Inside a C13 connector, three cores fan out from the cord to a rigid cap. We need the body that fixes them there and anchors the cord, before an outer soft PVC body is added.

Origin: centre of the connector's face; z up, depth to the rear.

1. Cap: flat back, 20.8 x 13.4 mm, at 23.2 mm, with its two upper corners chamfered by 4 mm. Four bays, 3.8 mm wide, are cut right through it, 1.8 mm in from its edge: at x ±4.5 above and x ±2.5 below. It has three round hollows, 2 mm wide and 5.5 mm deep, at x ±7, z -2.4 and x 0, z 2.4.
2. Cores, 1.9 mm: leave the cap at x ±7, z 1.5 and x 0, z -1.5. They lie in open notches, 1.2 mm deep in the cap's back, which run on to its edge: upward from the outer two, downward from the middle one. The middle one is earth; its bow of slack must stay.
3. Cord: 5.6 mm PVC jacket on the axis, from 33.5 mm on.
4. Outer body: 18.8 x 14.4 mm at 27.5 mm, 16.5 x 13.6 at 32, 20 x 15 at 40, then a 13 mm round guard. Leave it 1 mm of thickness.
5. Cord pull 60 N, slip under 2 mm.
6. 500,000 a year.

Plasticised PVC fuses to the PVC jacket and cores, so the part is shot straight over them, against the back of the cap. The shot also fills the cap's notches and the bays that they open into, which the model leaves out, so the mould must close both at the cap's edge.

It is a wedge. At the cap it is 18.4 x 10 mm, to cover cores that stand 14 mm apart; by 38 mm deep it has narrowed to 9 x 8.4 mm, following the cores as they close up. That leaves the outer body about 1.1 mm at the waist, its thinnest place. The wedge's front corners are rounded by 3 mm, which keeps the upper two 0.5 mm inside the cap's chamfers, so that the mould can shut against the cap. Rounded by only 1 mm, they would stand 0.3 mm out past the chamfers.

Behind the wedge a sleeve runs on to 43.5 mm, into the root of the guard. The part thus grips 10 mm of jacket: 60 / (π x 5.6 x 10) = 0.34 MPa on the bond. The slip is still to be tested.

PVC also runs into the cap's three hollows, and the pegs it forms there key the two together. The earth core is enclosed in its bow, so its slack stays in place.

The model, in CadQuery:

```python
"""C13 inner mould."""

from math import cos, radians, sin, tan
import cadquery as cq

DRAFT, CORE_DRAFT = 1, 0.6
POLE_PITCH, EARTH_OFFSET = 14, 4
C13_POLES = {"Line": (POLE_PITCH / 2, -EARTH_OFFSET / 2), "Neutral": (-POLE_PITCH / 2, -EARTH_OFFSET / 2), "Earth": (0, EARTH_OFFSET / 2)}
CORD_D = 5.6
CORD_BORE = 4.4
CORE_D = 1.9
CORE_CIRCLE = 2.3
JACKET_Y = 33.5  # where the jacket ends in the connector
BUNDLE_L = 2  # the cores still lie too close for melt to run between them
EARTH_BOW = (3, 3)  # x and z of the slack in the earth core, which is the longest and is strained last
GUARD_L = 22.5
C13_INNER, INNER_BACK = (18.4, 10, 3), (9, 8.4, 3)  # width, height and corner radius, which keeps the front inside the cap's chamfers
INNER_LAND, WEDGE_END = 1.6, 38
SLEEVE_L = 3.5  # the sleeve holds the jacket so far into the guard's root
C13_END = 40
HOUSING_END = 22
CAP_T = 1.2
HOLLOW_D, HOLLOW_Z, HOLLOW_L = 2, 0.4, 5.5
CAP_END = HOUSING_END + CAP_T
CRIMP_END = 20.4
WIRE_DROP = 3.5


def across(y):
    """The plane across an end at y: sketch x is x, sketch y is z, and it faces the front."""
    return cq.Workplane("XZ", origin=(0, y, 0))


def grip_section(w, h, r):
    """A rounded rectangle whose sides lean in from mid height."""
    top = w / 2 - tan(radians(DRAFT)) * h / 2
    points = [(w / 2, 0), (top, h / 2), (-top, h / 2), (-w / 2, 0), (-top, -h / 2), (top, -h / 2), (w / 2, 0)]
    return cq.Sketch().polygon(points).vertices(">Y or <Y").fillet(r).reset()


def contact_point(pole, height):
    """Line and neutral contacts lie upside down, so that all three crimps are near mid height."""
    x, z = C13_POLES[pole]
    return x, z - height if z < 0 else z + height


def tail_path(pole):
    """A core's way from its crimp into the jacket."""
    x, z = contact_point(pole, -WIRE_DROP)
    angle = radians(90 - 120 * x / (POLE_PITCH / 2))
    mouth = cq.Vector(CORE_CIRCLE / 2 * cos(angle), JACKET_Y, CORE_CIRCLE / 2 * sin(angle))
    fan = cq.Vector(x, CAP_END, z)
    bow = [cq.Vector(EARTH_BOW[0], (fan.y + JACKET_Y) / 2, EARTH_BOW[1])] if pole == "Earth" else []
    path = [cq.Edge.makeLine(cq.Vector(x, CRIMP_END, z), fan)]
    for start, end in zip([fan, *bow], [*bow, mouth]):
        ease = cq.Vector(0, (end.y - start.y) / 2, 0)
        path.append(cq.Edge.makeBezier([start, start + ease, end - ease, end]))
    return cq.Wire.assembleEdges(path)


def core(pole):
    return (
        across(CRIMP_END)
        .pushPoints([contact_point(pole, -WIRE_DROP)])
        .circle(CORE_D / 2)
        .sweep(tail_path(pole), transition="transformed")
    )


def inner_outside():
    """An inner mould: a wedge over the cores and a sleeve on the jacket."""
    sections = (
        (CAP_END, C13_INNER),
        (CAP_END + INNER_LAND, C13_INNER),
        (WEDGE_END, INNER_BACK),
        (C13_END + SLEEVE_L, INNER_BACK),
    )
    return (
        cq.Workplane("XZ")
        .placeSketch(*[grip_section(*section).moved(cq.Location(cq.Vector(0, 0, -y))) for y, section in sections])
        .loft(ruled=True)
    )


def cap_hollows():
    """The pegs that fill the cap's hollows and key the inner mould."""
    return (
        across(CAP_END)
        .pushPoints([contact_point(pole, HOLLOW_Z) for pole in C13_POLES])
        .circle(HOLLOW_D / 2)
        .extrude(HOLLOW_L, taper=CORE_DRAFT)
    )


# The room that the jacket and the three cores take in a plug
jacket = across(JACKET_Y).circle(CORD_D / 2).extrude(-2 * GUARD_L)
bundle = across(JACKET_Y).circle(CORD_BORE / 2).extrude(BUNDLE_L)

inner = inner_outside().cut(jacket).cut(bundle)
for pole in C13_POLES:
    inner = inner.cut(core(pole))

result = inner.union(cap_hollows())
```
